Design the blade for a toy drone's two anticlockwise rotors, which have two blades each. It hangs loose on a 2.2 mm post, 6.3 mm from the rotor's axis, in a gap 3 mm high between hub and cap; it must fold past 90 degrees either way and be flung straight by the spin. Each rotor lifts 0.23 N in hover at about 7,100 rpm and turns at 9,000 rpm at most. The next rotor's axis is 128.5 mm away, so the tip must stay within 60 mm of its own. Blades will hit furniture and fingers, and are thrown away when they break: 800,000 a year.

Hitting things is normal duty here, so I choose polypropylene. It bends where a stiffer plastic would snap, and it moulds thin. The blade is 48.5 mm long from its pivot, which puts the tip 54.8 mm from the rotor's axis and leaves room to the next disc.

The chord is greatest near the root, 13.7 mm, and narrows to about 7 mm. The pitch falls from 18 degrees to about 8 at the tip, since the tip moves faster. The section is cambered, 0.95 mm thick in the middle and about 0.7 mm at the edges.

The root is a flat pad 2.4 mm thick, with 0.6 mm of play in its gap, and a 2.6 mm hole on the 2.2 mm post, so it swings freely. At 9,000 rpm a blade of 0.5 g pulls with about 11 N. Beside the hole there are 4.2 x 2.4 mm of plastic, so the stress is only 1.1 MPa.

CAD program (CadQuery, mm):

```python
"""Blade A."""

import math
import cadquery as cq

BLADE_L, BLADE_ROOT_R, BLADE_ROOT_T, BLADE_PAD_L, BLADE_BORE = 48.5, 3.2, 2.4, 11.5, 2.6
BLADE_T, BLADE_EDGE_T = 0.95, 0.6
BLADE_EDGES = [(2, 2.6, -2.6), (6, 5.0, -5.0), (10, 6.5, -6.6), (15, 6.7, -7.0), (24, 5.9, -6.2), (35, 4.8, -5.0), (BLADE_L, 3.5, -3.4)]  # station, leading edge, trailing edge
BLADE_TWIST = [(0, 5, 0, 0), (4, 6, 2, 0.05), (8, 7.2, 12, 0.3), (12, 7.8, 18, 0.6), (16, 7.9, 18, 0.7), (21, 7.4, 16, 0.65), (28, 6.8, 13, 0.55), (35, 6, 11, 0.45), (42, 5.3, 9.5, 0.4), (50, 4.5, 8, 0.3)]  # station, half width, pitch, camber


def slope(angle):
    return math.tan(math.radians(angle))


def camber_line(station, half, pitch, camber, lift=0, edge_lift=0):
    """Trailing edge, middle and leading edge of the blade at one station."""
    rise = half * slope(pitch)
    return [
        cq.Vector(station, -half, -rise - camber / 2 + edge_lift),
        cq.Vector(station, 0, camber / 2 + lift),
        cq.Vector(station, half, rise - camber / 2 + edge_lift),
    ]


def aerofoil(row):
    back, face = (camber_line(*row, way * BLADE_T / 2, way * BLADE_EDGE_T / 2) for way in (1, -1))
    return cq.Wire.assembleEdges([
        cq.Edge.makeSpline(back),
        cq.Edge.makeLine(back[2], face[2]),
        cq.Edge.makeSpline(face[::-1]),
        cq.Edge.makeLine(face[0], back[0]),
    ])


def plan_side(side, r):
    """One long edge of the plan and the arc of radius r that joins it to the tip."""
    curve = cq.Edge.makeSpline([cq.Vector(row[0], row[side], 0) for row in BLADE_EDGES])
    way = 1 if side == 1 else -1

    # Find where the arc leaves the curve, as a fraction of its length
    low, high = 0.8, 1.0
    for _ in range(50):
        middle = (low + high) / 2
        if curve.positionAt(middle).x + way * r * curve.tangentAt(middle).y + r < BLADE_L:
            low = middle
        else:
            high = middle

    tangent = curve.tangentAt(low)
    edge = curve.trim(curve.paramAt(0), curve.paramAt(low))
    start = edge.endPoint()
    end = cq.Vector(BLADE_L, start.y - way * r * tangent.x, 0)
    return edge, cq.Edge.makeTangentArc(start, tangent, end)


def make_blade_a():
    """For a rotor that turns anticlockwise; the origin is its pivot."""
    blade = cq.Workplane(obj=cq.Solid.makeLoft([aerofoil(row) for row in BLADE_TWIST]))

    leading, leading_arc = plan_side(1, 1.6)
    trailing, trailing_arc = plan_side(2, 1.6)
    plan = cq.Wire.assembleEdges([
        leading,
        leading_arc,
        cq.Edge.makeLine(leading_arc.endPoint(), trailing_arc.endPoint()),
        trailing_arc,
        trailing,
        cq.Edge.makeLine(trailing.startPoint(), leading.startPoint()),
    ])
    outline = cq.Workplane("XY").add(plan).toPending().extrude(10).translate((0, 0, -5))

    pad_end = BLADE_PAD_L - 2.8
    pad = (
        cq.Workplane("XY", origin=(0, 0, -BLADE_ROOT_T / 2))
        .circle(BLADE_ROOT_R + 0.2)
        .extrude(BLADE_ROOT_T)
        .polyline([(0, -BLADE_ROOT_R), (pad_end, -2.8), (pad_end, 2.8), (0, BLADE_ROOT_R)])
        .close()
        .extrude(BLADE_ROOT_T)
        .moveTo(pad_end, 0)
        .circle(2.8)
        .extrude(BLADE_ROOT_T)
        .faces("<Z")
        .workplane(origin=(0, 0, 0))
        .cskHole(BLADE_BORE, BLADE_BORE + 0.6, 90)
    )
    return blade.intersect(outline).union(pad)


result = make_blade_a()
```
